Each arm tip of a 0.8 kg quadcopter lands on a foot, which also shields the tip from knocks; the aircraft has four, so 4,000 are needed a year. From the motor axis, x outward and z up from the arm's underside, the arm is 5 mm thick, 14 mm wide at x = 10.3 and rounded off at x = 20.6, with a through slot from x = 8.3 to 16.6 that tapers from 4.6 to 3 mm wide, a 6.4 mm relief hole on the axis, and the motor's flat base on top. Two M3 × 10 motor screws with 0.5 mm washers pass up at (5.66, ±5.66) and should enter the motor by 2.5 to 4 mm; the frame's lowest screw heads hang 4.15 mm below the arm, and one foot may take the whole 8 N weight on hard ground or grass.

The foot must grip, give and survive scraping, so it is injection moulded in TPU.

The screws set the sole. With 1.8 mm under the arm, 10 − 0.5 − 1.8 − 5 = 2.7 mm of thread enters the motor. Further out a skid goes down to 6 mm, which keeps the frame's screw heads 1.85 mm off flat ground until the skid gives. A 5 mm round pocket in the skid, up to the sole, lets it give and avoids a thick lump in the moulding.

A tapered peg, 0.05 mm oversize on each side, pushes into the arm's slot, so the foot stays on while the motor is off. It is 4.8 mm high and ends below the motor's base.

Round the tip runs a guard 1.6 mm thick with 0.2 mm play. At 4.5 mm high it covers nearly the full height of the tip's edge without touching the motor. The foot parts under its sole and needs no slide.

The model, in FreeCAD:

```python
"""Foot. About the motor axis, with the arm's underside at z = 0. It shares the two outer motor screws:
the kit's M3 x 10 with washers there and its M3 x 8 at the inner two reach 2.7 and 3 into the motor."""

import FreeCAD as App
import Part
from FreeCAD import Vector
from math import cos, radians, sin, tan

ARM_Z = 6
MOULDED_CLEAR = {2: 2.3, 3: 3.3, 5: 5.3}
PUSH_FIT = 0.05  # a peg, sleeve or pocket is this tight on each side
MOTOR_PCD = 16
MOTOR_RELIEF = 6.4
TIP = [(10.3, 7, 4), (16, 5.6, 10), (20.6, 1.7, 3.2)]
PEG_SLOT = [(8.3, 2.3, 1.3), (16.6, 1.5, 1.3)]
SOLE_T, GUARD_T, GUARD_H, GUARD_FROM, GUARD_PLAY = 1.8, 1.6, 4.5, 11.7, 0.2
PEG_H, PEG_LEAD = 4.8, 0.3
SKID_CORE_AT, SKID_CORE_D = (14.6, 0), 5  # a pocket lets the skid give
SOLE = [(-2.5, 6.6, 1), (1, 6.8, 3), (6.3, 9.6, 1.5), (GUARD_FROM + 1, 7, 0)]
SKID_TOP = [(9.3, 7.6, 1), (16.3, 6.4, 6), (21.3, 1.9, 3)]
SKID_BOTTOM = [(10.2, 6.3, 1), (15.4, 5.3, 6), (19.9, 1.5, 3)]


def directions(points):
    """The unit vectors from each point to the next, all round."""
    return [(b - a).normalize() for a, b in zip(points, points[1:] + points[:1])]


def outline(corners, z=0):
    """A face at height z through corners (x, y, radius)."""
    points = [Vector(x, y, z) for x, y, _ in corners]
    ways = directions(points)
    bends = []
    for point, (_, _, r), before, after in zip(points, corners, ways[-1:] + ways, ways):
        half = before.getAngle(after) / 2
        reach = r * tan(half)
        middle = point + (after - before).normalize() * (r / cos(half) - r)
        bends.append((point - before * reach, middle, point + after * reach, r))
    edges = []
    for (start, middle, end, r), following in zip(bends, bends[1:] + bends[:1]):
        if r:
            edges.append(Part.Arc(start, middle, end).toShape())
        edges.append(Part.LineSegment(end, following[0]).toShape())
    return Part.Face(Part.Wire(edges))


def grown(corners, by, z=0):
    """The face through convex, clockwise corners (x, y, radius), made larger all round."""
    points = [Vector(x, y, 0) for x, y, _ in corners]
    ways = directions(points)
    moved = []
    for point, (_, _, r), before, after in zip(points, corners, ways[-1:] + ways, ways):
        mitre = (before + after).cross(Vector(0, 0, -1)) * (by / (1 + before.dot(after)))
        moved.append((point.x + mitre.x, point.y + mitre.y, r + by if r else 0))
    return outline(moved, z)


def about_x(half):
    return half + [(x, -y, r) for x, y, r in reversed(half)]


MOTOR_HOLES = [(MOTOR_PCD / 2 * cos(radians(angle)), MOTOR_PCD / 2 * sin(radians(angle))) for angle in (45, -45)]

tip = about_x([(0, TIP[0][1] + 2, 0), *TIP])
guard = grown(tip, GUARD_PLAY + GUARD_T, -SOLE_T).extrude(Vector(0, 0, SOLE_T + GUARD_H))
guard = guard.cut(grown(tip, GUARD_PLAY).extrude(Vector(0, 0, GUARD_H + 1)))
guard = guard.common(Part.makeBox(20, 40, 20, Vector(GUARD_FROM, -20, -10)))

sole = outline(about_x(SOLE)).extrude(Vector(0, 0, -SOLE_T))

skid = Part.makeLoft(
    [outline(about_x(SKID_BOTTOM), -ARM_Z).OuterWire, outline(about_x(SKID_TOP), -SOLE_T).OuterWire], True, True
)
skid_core = Part.makeCylinder(SKID_CORE_D / 2, ARM_Z, Vector(*SKID_CORE_AT, -SOLE_T - ARM_Z))

peg = grown(about_x(PEG_SLOT), PUSH_FIT).extrude(Vector(0, 0, PEG_H))
peg = peg.makeChamfer(PEG_LEAD, [e for e in peg.Edges if e.CenterOfMass.z > PEG_H - 0.01])

holes = [Part.makeCylinder(MOTOR_RELIEF / 2, 20, Vector(0, 0, -10))]
for x, y in MOTOR_HOLES:
    holes.append(Part.makeCylinder(MOULDED_CLEAR[3] / 2, 20, Vector(x, y, -10)))

part = guard.fuse(sole).removeSplitter()
part = part.fuse(skid).removeSplitter()
part = part.cut(skid_core)
part = part.fuse(peg).removeSplitter()
for hole in holes:
    part = part.cut(hole)

result = part.removeSplitter()
Part.show(result)
```
